This is the right side wall of the box at a mower's front that holds the battery and bumpers. One a year.

Datum: the lawn under the drive axle; figures are distance ahead, then height. The box's inner parts end 149 mm from the centre line, and the deck's side face is at 152. Fixings:
- deck front edge, 55 ahead: M4 at height 68, 158.5 from centre
- deck ear: M4, 31 behind the axle, 128
- corner angle of the front wall: M3 at 98.3/70.3 and 110/165.6
- battery tray: M3 at 72/56
- detector rail: 4.2 mm tapping screws at 41/203 and 68/203

The front wall's back leans forward 7°, from 104/43 to 123/196. Gearmotor bosses use the deck's side face up to height 122, to 25 behind the axle. A bump can push 200 N rearward into this side. Of the 4.8 kg battery, about 12 N hangs on the tray screw here. Showers.

Between 149 and 152 mm there's room for a 3 mm wall, so that's the thickness. Its front edge leans 7° with the front wall. Below height 134 it ends 10 mm behind the deck's front edge, because from there the deck itself is the wall and the gearmotor needs the face. Above that it runs back over the gearmotor's bosses to a small tab round the ear screw.

The bump goes into the deck through a flange, 3 mm thick and about 109 mm high, that turns outward and bears on the deck's front edge. With 200 N acting some 6.5 mm from the wall, its root sees about 8 MPa, which PA12 stands easily. In a bump the screws then only locate it. They do carry the 12 N of battery: about 14 N on the front M4, or little more than 1 MPa on its hole.

A wall with a flange square to it, in one piece and with a stepped outline, suits nylon powder printing for a single part. M3 holes are 3.4 mm and the others 4.5. A 40 × 12 mm opening higher up is covered by a separate plate.

The model, in build123d:

```python
"""Cheek right."""

import math
from build123d import *

def sin(angle):
    return math.sin(math.radians(angle))


def cos(angle):
    return math.cos(math.radians(angle))


RIGHT, LEFT = SIDES = (-1, 1)
CLEAR = {3: 3.4, 4: 4.5, 5: 5.5, 6: 6.6, 8: 9, 12: 13}  # clearance holes
DECK_FRONT = -55
EAR_X = 152
EAR_OUT = 158.5
POST_SCREW, EAR_SCREW = (158.5, 68), (31, 128)  # x, z in the deck's front edge; y, z in its ear
BOX_X, BOX_T, BOX_LEAN = EAR_X, 3, 7
BOX_Y = -107
BOX_Z = 43
BOX_H = 154
BOX_IN = BOX_X - BOX_T
CHEEK_TOP = 212
PATCH = (-58, -6, 161, 185)
ANGLE_SIDE = (26, 122)
ANGLE_HOLE = 9
TRAY_SCREW = (-72, 56)
RAIL_Y = -109
RAIL_SCREWS = [(-41, 203), (-68, 203)]
WALL = Plane((0, BOX_Y, BOX_Z), x_dir=(1, 0, 0), z_dir=(0, -cos(BOX_LEAN), -sin(BOX_LEAN))).location  # y up the front wall, z out of it


def outline(points):
    """A face through (x, y) or (x, y, corner radius)."""
    face = Face(Wire.make_polygon([p[:2] for p in points]))
    for p in (p for p in points if len(p) == 3):
        face = face.fillet_2d(p[2], [face.vertices().sort_by_distance((*p[:2], 0))[0]])
    return face if face.normal_at().Z > 0 else -face


def side_plane(side, x):
    """Seen from the side: y across, z up."""
    return Plane.YZ.offset(side * x)


def on_wall(height, out):
    """y, z of a point given from the front wall."""
    p = (WALL * Pos(0, height, out)).position
    return p.Y, p.Z


CHEEK_SCREWS = [on_wall(h, -BOX_T - ANGLE_HOLE) for h in ANGLE_SIDE]
side = RIGHT

foot, head = on_wall(0, -BOX_T), on_wall(BOX_H, -BOX_T)
with BuildPart() as part:
    with BuildSketch(side_plane(side, BOX_IN)):
        add(outline([foot, (DECK_FRONT + 10, foot[1]), (DECK_FRONT + 10, 134, 6), (16, 134, 3), (27, 121.5, 2), (37, 121.5, 2), (37, 135, 2), (26, 141), (26, 166, 3), (2, 172), (2, 197), (-20, CHEEK_TOP), (RAIL_Y, CHEEK_TOP), (RAIL_Y, head[1]), head]))
        for d, places in ((CLEAR[3], [*CHEEK_SCREWS, TRAY_SCREW]), (CLEAR[4], [EAR_SCREW, *RAIL_SCREWS])):
            with Locations(*places):
                Circle(d / 2, mode=Mode.SUBTRACT)
        if side == RIGHT:
            with Locations((sum(PATCH[:2]) / 2, sum(PATCH[2:]) / 2)):
                RectangleRounded(PATCH[1] - PATCH[0] - 12, PATCH[3] - PATCH[2] - 12, 3, mode=Mode.SUBTRACT)
    extrude(amount=side * BOX_T)
    with BuildSketch(Plane.XZ.offset(-DECK_FRONT)):  # flange on the deck's front edge
        add(outline([(side * BOX_IN, foot[1]), (side * 165, foot[1]), (side * 162, 116), (side * EAR_OUT, 122), (side * EAR_OUT, 152), (side * BOX_IN, 152)]))
        with Locations((side * POST_SCREW[0], POST_SCREW[1])):
            Circle(CLEAR[4] / 2, mode=Mode.SUBTRACT)
    extrude(amount=BOX_T)

result = part.part
```
